- Seals the service door in the back of a hospital robot's tower against wiping and spilled drinks.
- Datum: the door's centre.
- Door: flat 2 mm aluminium, 310 x 534 mm, corners R5. It lies on a flat 3 mm ABS wall.
- Opening in that wall: 244 x 508 mm, corners R10, on the same centre.
- Six M5 screws pass through door and wall at x ±140, at heights of 0 and ±245. Nothing else sets the door's distance from the wall, which should end near 2 mm.
- The door is taken off for service and put back many times.
- Disinfectant, room temperature.
- 150 a year.

Between a thin door and a plastic wall, the seal has to be soft: a hard one would bow the sheet between screws up to 280 mm apart. Closed-cell foam yields easily and does not soak up liquid. At 3 mm thick it is squeezed by a third when the door stands 2 mm off the wall, which takes up small waves in the formed wall.

It is one frame cut from sheet, with no joints to leak. Outside it follows the door, and inside it follows the opening. That gives bands 33 mm wide at the sides and 13 mm at top and bottom.

The screws pass through the wide bands in 13 mm holes, with 11.5 mm of foam left between each hole and the opening. An adhesive back holds the gasket to the door, so it comes away with the door and is not torn at each service.

The holes are this wide because the gasket alone cannot keep the door 2 mm off the wall. Foam this soft does not stop a tightened M5 screw: it would be crushed round the holes, and the door would bow between them. So each hole clears a metal ring 2 mm thick, 12 mm outside and 6 mm inside, bonded to the door round its screw hole. The screws tighten against the rings, which hold the door 2 mm off the wall at each screw. A 6 mm hole would pass the screw, but leave no room for a ring. The six rings belong to the door, and are asked of its designer. The door still lacks them, and until it has them the 2 mm are not held.

The model, in build123d:

```python
"""Door gasket."""

from build123d import *

SIDES = (1, -1)
DOOR_OPENING = (244, 508)
DOOR = (310, 534)
DOOR_Z = 576
DOOR_SCREW_PITCH = 245
SPONGE_T = 3
SHELL_HOLE = 6
RING_HOLE = 13  # clears the 12 mm spacer rings that are bonded to the door
POST_X = 140
DOOR_SCREWS = [(s * POST_X, DOOR_Z + k * DOOR_SCREW_PITCH) for k in (-1, 0, 1) for s in SIDES]
HIGH = (Align.CENTER, Align.CENTER, Align.MAX)


def bore(places, d, depth=None):
    """Holes in the piece that is being built: down from each place, or through a wall there."""
    with Locations(*places):
        Cylinder(d / 2, depth or 24, align=HIGH if depth else Align.CENTER, mode=Mode.SUBTRACT)


DOOR_HOLES, DOOR_CORNER = [(x, z - DOOR_Z) for x, z in DOOR_SCREWS], 5


def door_sheet(thickness):
    with BuildPart() as sheet:
        with BuildSketch():
            RectangleRounded(*DOOR, DOOR_CORNER)
        extrude(amount=thickness)
        bore(at_height(DOOR_HOLES, 0), SHELL_HOLE)
    return sheet.part


def at_height(points, z):
    return [Pos(x, y, z) for x, y in points]


with BuildPart() as gasket:
    add(door_sheet(SPONGE_T))
    bore(at_height(DOOR_HOLES, 0), RING_HOLE)
    with BuildSketch():
        RectangleRounded(*DOOR_OPENING, 10)
    extrude(amount=SPONGE_T, mode=Mode.SUBTRACT)

result = gasket.part
```
